When a vacuum valve's gate arrives opposite its port, two of these meet fixed bars and halt it. The gate then moves 2.6 mm squarely to its seat, and each must roll along its bar, since scraping would shed particles.

It turns on an axle 5.76 mm in diameter, with 6.7 mm between the gate's side and the axle's head. The carriage comes within 4.2 mm of the axle's centre on one side, and the gate's rim within 4.4 mm on the other. The bar is steel of 44 HRC. Its flat end starts 1.9 mm out from the gate's side and extends past the axle's head; we set its length to suit your diameter.

The gate arrives at 9 mm/s. Shut, it pushes with 0.36 kN and its springs with 0.17 kN, so each side takes 0.27 kN. It is in high vacuum and baked at 150 °C. At two a valve, we need 600 a year.

Room is tight, so the wheel is 8 mm in diameter: 0.2 mm clear of the carriage and 0.4 mm clear of the gate's rim. The bore is 5.8 mm, which gives 0.04 mm of play on the axle and leaves a wall of 1.1 mm.

Such a small wheel presses hard. It shares 4.4 mm of width with the bar, and the contact pressure is √(61 N/mm x 110 GPa / (π x 4 mm)) = 730 MPa. Soft stainless would take a flat there and then slide instead of rolling. I chose 440C, turned, hardened to 56 HRC, and ground in the bore afterwards, because hardening changes the fit.

In the bore the load is only 270/(5.8 x 6.5) = 7 MPa, so a plain bore is enough for a tenth of a turn at each closing. The width of 6.5 mm leaves 0.2 mm of end play. Both outer edges have 0.3 mm chamfers, so that no sharp corner digs into the bar.

CAD program (build123d, mm):

```python
"""Stop wheel. Halts the gate opposite the port, and rolls on the stop bar while the gate moves to its seat"""

from build123d import *

NOSE_WHEEL = 8
NOSE_BORE = 5.8
NOSE_W = 6.5


def section(outside, inside=None):
    """The half section of a turned piece."""
    inside = inside or [(0, outside[0][1]), (0, outside[-1][1])]
    with BuildSketch(Plane.XZ) as sketch:
        with BuildLine():
            Polyline([(d / 2, z) for d, z in outside + inside[::-1]], close=True)
        make_face()
    return sketch.sketch


STOP_WHEEL_OUTSIDE = [(NOSE_WHEEL - 0.6, 0), (NOSE_WHEEL, 0.3), (NOSE_WHEEL, NOSE_W - 0.3), (NOSE_WHEEL - 0.6, NOSE_W)]

with BuildPart() as part:
    revolve(section(STOP_WHEEL_OUTSIDE, [(NOSE_BORE, 0), (NOSE_BORE, NOSE_W)]))

result = part.part
```
